This plate closes the motor end of a small screw-driven lift and holds the screw's thrust bearings. Datum: screw axis, with x = 0 on the face toward the motor and the base at +y.

- Base end at x = 15: three M4 threads at y 35, z 0 and ±16.5; two 3 mm dowels at y 35.5, z ±8, standing out 4.5.
- Tie rod, 7 mm with its end turned to 6.9, tapped M4, at y −25, ending at x = 13.
- Two bearings, each 15 outside and 5 wide, against a 9.5 mm screw collar at x = 13. Their retainer needs four M2.5 threads on a 20 circle, on the axes.
- Coupling housing: 36 mm pilot seating at x = 1.5, threads M2.5 on a 30.5 circle at 45°, reachable only from x = 15.
- Side covers 59 apart: M2.5 at x 5, y −24.5 and 34.5.
- Thrust 792 N both ways.
- Host bars at y 40.5; stay short of them.
- Dry indoor air; 300 a year.

Everything here hangs on one axis, so I mill the plate from 6061-T6 and cut the 36 mm pilot recess and the 15 mm bearing seat in one set-up. The motor side and the screw then share a centre. It is anodised with the fits masked.

The depth adds up to the thickness: 1.5 for the pilot, 1.5 for the retainer's spigot, 10 for the bearings and a 2 mm shoulder make 15. The shoulder is open to 12.5, so it touches outer rings only and the collar passes. At 792 N its shear is 792 / (π × 15 × 2) = 8.4 MPa.

The housing screws come from the inner face, sunk 6 mm. The rod gets a 2 mm deep socket, milled because it bears on the flat floor and a reamer's tapered lead can't cut into the corner. One dowel meets a round hole and the other a slot 1 mm longer than wide, so the pitch between them can't bind. The outline is 71 × 59 and ends at y 40, half a millimetre short of the bars.

CAD program (FreeCAD, mm):

```python
"""Near end plate. Origin: on the screw axis, in the face toward the motor."""

import math
import FreeCAD as App
import Part
from FreeCAD import Vector

PX = Vector(1, 0, 0)
NX = Vector(-1, 0, 0)
BOTH = (1, -1)
PITCH = {2.5: 0.45, 3: 0.5, 4: 0.7}
CORE = {2.5: 2.05, 3: 2.5, 4: 3.3}
CLEAR = {2.5: 2.9, 3: 3.4, 4: 4.5}
CBORE = {2.5: 5, 3: 6, 4: 7.5}
RUN_OUT = 2  # pitches of drilled hole under a blind thread
LEAD_IN = 0.3
REAM_STOCK, REAM_RUN_OUT = 0.2, 0.6  # a blind reamed hole is drilled this much smaller and deeper
DOWEL_D = 3
DOWEL_DEPTH = 5.5
DOWEL_SLOT = 1


def circle_of(diameter, angles):
    return [(diameter / 2 * math.cos(math.radians(a)), diameter / 2 * math.sin(math.radians(a))) for a in angles]


FRAME_W = 59
FRAME_TOP = -31
FRAME_BOTTOM = 40
NEAR_T = 15
BASE_MID = 35
END_SCREWS = [(BASE_MID, z) for z in (-16.5, 0, 16.5)]
NEAR_DOWELS = [(BASE_MID + 0.5, side * 16 / 2) for side in (-1, 1)]  # 14 apart in the far plate: unlike, so the base fits one way round
NEAR_CBORE = 5
TIE_D, TIE_Y = 7, -25
TIE_SEAT = 2
TIE_CLEAR = 4.3
COVER_INSET, COVER_SCREW_Y = 5, (-24.5, 34.5)
COVER_THREAD = 5.5
BEARING_D = 15
SHOULDER_D = 12.5
SHOULDER_T = 2
PAIR_END = NEAR_T - SHOULDER_T
RECESS_DEPTH = 1.5  # pilot of the coupling housing
RETAINER_SCREWS, RETAINER_THREAD = circle_of(20, (0, 90, 180, 270)), 6
HOUSING_D = 36
HOUSING_SCREWS = circle_of(30.5, (45, 135, 225, 315))
HOUSING_CBORE = 6


def drill_depth(d, thread, run_out=RUN_OUT):
    return thread + run_out * PITCH[d]


def on_x(x, spots):
    return [Vector(x, y, z) for y, z in spots]


def holes(points, way, d, depth):
    """Cylinders that go down from points in a face that looks along way."""
    return [Part.makeCylinder(d / 2, depth, point, -way) for point in points]


def tapped_holes(points, way, d, thread, run_out=RUN_OUT):
    return holes(points, way, d, thread) + holes(points, way, CORE[d], drill_depth(d, thread, run_out))


def screw_holes(points, way, d, cbore):
    return holes(points, way, CLEAR[d], NEAR_T) + holes(points, way, CBORE[d], cbore)


def seats(points, way, d, depth):
    """Reamed or bored holes with a lead-in."""
    lead_ins = [Part.makeCone(d / 2 + LEAD_IN, d / 2, LEAD_IN, point, -way) for point in points]
    return holes(points, way, d, depth) + lead_ins


def pin_holes(points, way, d=DOWEL_D, depth=DOWEL_DEPTH):
    return seats(points, way, d, depth) + holes(points, way, d - REAM_STOCK, depth + REAM_RUN_OUT)


def slot_wire(centre, along, across, d):
    start, end = centre - along * (DOWEL_SLOT / 2), centre + along * (DOWEL_SLOT / 2)
    r = d / 2
    return Part.Wire([
        Part.LineSegment(start - across * r, end - across * r).toShape(),
        Part.Arc(end - across * r, end + along * r, end + across * r).toShape(),
        Part.LineSegment(end + across * r, start + across * r).toShape(),
        Part.Arc(start + across * r, start - along * r, start - across * r).toShape(),
    ])


def hole_and_slot(points, way):
    """Takes a pair of dowels: the slot points at the hole."""
    hole, slot = points
    along = (slot - hole).normalize()
    across = way.cross(along)
    mouth = slot_wire(slot, along, across, DOWEL_D + 2 * LEAD_IN)
    throat = slot_wire(slot - way * LEAD_IN, along, across, DOWEL_D)
    return pin_holes([hole], way) + [
        Part.makeLoft([mouth, throat], True, True),
        Part.Face(throat).extrude(way * (LEAD_IN - DOWEL_DEPTH)),
    ]


def cover_threads(x, side):
    return [Vector(x, y, side * FRAME_W / 2) for y in COVER_SCREW_Y]


def tie_seat(inner, outer, way, cbore):
    """The tie rod's socket in a plate's inner face, which looks along way, and its screw's hole from the outer face."""
    screw = [Vector(outer, TIE_Y, 0)]
    return (
        seats([Vector(inner, TIE_Y, 0)], way, TIE_D, TIE_SEAT)
        + holes(screw, -way, TIE_CLEAR, NEAR_T)
        + holes(screw, -way, CBORE[4], cbore)
    )


plate = Part.makeBox(NEAR_T, FRAME_BOTTOM - FRAME_TOP, FRAME_W, Vector(0, FRAME_TOP, -FRAME_W / 2))

cuts = seats([Vector(0, 0, 0)], NX, HOUSING_D, RECESS_DEPTH)
cuts += seats([Vector(RECESS_DEPTH, 0, 0)], NX, BEARING_D, PAIR_END - RECESS_DEPTH)
cuts += holes([Vector(0, 0, 0)], NX, SHOULDER_D, NEAR_T)
cuts += tapped_holes(on_x(RECESS_DEPTH, RETAINER_SCREWS), NX, 2.5, RETAINER_THREAD)
cuts += screw_holes(on_x(0, END_SCREWS), NX, 4, NEAR_CBORE)
cuts += tie_seat(NEAR_T, 0, PX, NEAR_CBORE)
cuts += screw_holes(on_x(NEAR_T, HOUSING_SCREWS), PX, 2.5, HOUSING_CBORE)
cuts += hole_and_slot(on_x(NEAR_T, NEAR_DOWELS), PX)
for side in BOTH:
    cuts += tapped_holes(cover_threads(COVER_INSET, side), Vector(0, 0, side), 2.5, COVER_THREAD)

for tool in cuts:
    plate = plate.cut(tool)

result = plate.removeSplitter()
Part.show(result)
```
